- Takes up the slack of a small greased drive chain by pushing one span inward.
- Datum: the centre of the curve that touches the chain; x along the drive, y away from the chain, z = 0 at mid-height.
- Chain: 6.8 mm wide, from z = -3.9 to 2.9. The span slopes 27 degrees toward -y along x, and its plates' outer edge touches the curve at (-4.6, -8.9).
- A plate lies above, with its underside at z = 4. Two slots in it, 3.3 mm wide and running along y, guide the shoe at x = 6.5 and 14.
- An M3 jack screw pushes toward the chain along x = 0, z = 0, from the +y side.
- Load: 133 N on the jack screw in a stall, 405 N at the end of 4.5 mm of travel.
- Left and right drives are mirror images; one shape should serve both.
- Make 20 a year.

The chain slides over this part, so I choose PA12, sintered lying flat. A nose of 10 mm radius bends the span gently, and at 8 mm high it covers the chain's full width.

An arm 18 mm long and 8 wide runs from the nose under the slots. Two 4 mm holes in it take M3 heat-set inserts for the guiding screws.

As the span slopes, those screws take the sideways share of the push. The rest goes to the jack screw, which stands in line with the nose's centre. Its bare tip would press nylon with at least 405 / 7.07 = 57 MPa. A 4 mm steel pin, bonded in a cross hole, spreads that over 4 × 8 mm, or 13 MPa. A 3.5 mm way leads the screw to the pin.

Every hole goes right through or lies at mid-height, so the shoe is simply turned over for the other hand.

The model, in CadQuery:

```python
"""Chain shoe."""

import cadquery as cq

GLUE_GAP = 0.2  # on the diameter, round what is bonded into a printed hole
SHOE_R, SHOE_L, SHOE_W, SHOE_T, SHOE_ROW = 10, 18, 8, 8, -1  # the shoe that tensions the chain
SHOE_HOLES = [(6.5, SHOE_ROW), (14, SHOE_ROW)]
SHOE_PIN_D = 4
JACK_WAY = 3.5
M3_INSERT_D = 4


def make_chain_shoe():
    """It hangs under the top plate on two screws in slots, and is turned over for the right leg.
    The jack screw bears on a bonded steel pin in line with the nose's centre, and takes the chain's push: 133 N in a stall, 405 at the end of its travel"""
    above = (
        cq.Workplane("XY", origin=(0, SHOE_ROW + SHOE_W / 2, 0))
        .box(2 * SHOE_R, SHOE_R, 2 * SHOE_T, centered=(True, False, True))
    )
    bar = (
        cq.Workplane("XY", origin=(0, SHOE_ROW, 0))
        .box(SHOE_L, SHOE_W, SHOE_T, centered=(False, True, True))
        .edges("|Z")
        .fillet(3)
    )
    jack_way = (
        cq.Workplane("XZ", origin=(0, SHOE_ROW, 0))
        .circle(JACK_WAY / 2)
        .extrude(-SHOE_W)
    )
    return (
        cq.Workplane("XY")
        .circle(SHOE_R)
        .extrude(SHOE_T / 2, both=True)
        .cut(above)
        .union(bar)
        .faces(">Z")
        .workplane(origin=(0, 0, 0))
        .pushPoints(SHOE_HOLES)
        .hole(M3_INSERT_D)
        .faces(">Z")
        .workplane(origin=(0, 0, 0))
        .pushPoints([(0, SHOE_ROW)])
        .hole(SHOE_PIN_D + GLUE_GAP)
        .cut(jack_way)
    )


result = make_chain_shoe()
```
